In the steered fork of a floor scrubber, nine cables and a water tube, 4 to 8 mm thick, come down above the drive wheel and go forward to a brush deck that rises and falls by 60 mm. They need a fixed point to be tied to, so that their slack never reaches the tyre.

The fork's two cheeks are 8 mm steel plates, 170 mm apart inside. The fixed point lies 62 mm ahead of the wheel's axle and 165 mm above it; the tyre's radius is 105 mm. The lines spread over some 90 mm of the width. Allow 200 N if one snags. Dirty water splashes everything here, and 300 machines are built a year.

A round bar from cheek to cheek lets each line be tied wherever it comes down, and has no edge to chafe it. It is S235, 12 mm thick, sawn to 170 mm and welded to both cheeks, then powder coated with the fork.

If a snagged line pulls 200 N at mid-span, the bar bends with 200 × 170 / 8 = 4250 N mm, or 25 MPa on its 170 mm³. A thinner bar would carry that too, but would press harder into the cables.

From the axle to the bar is 176 mm. Less the tyre's 105 and the bar's own 6, that leaves 65 mm between bar and tyre for ties and slack. Sawing is the only operation, with no holes and no ends to machine.

The model, in CadQuery:

```python
"""Lead bar, drawn about its own middle, not the wheel's axle; y runs from cheek to cheek."""

import cadquery as cq

FORK_IN = 85
LEAD_BAR_D = 12

result = cq.Workplane("XZ").circle(LEAD_BAR_D / 2).extrude(FORK_IN, both=True)
```
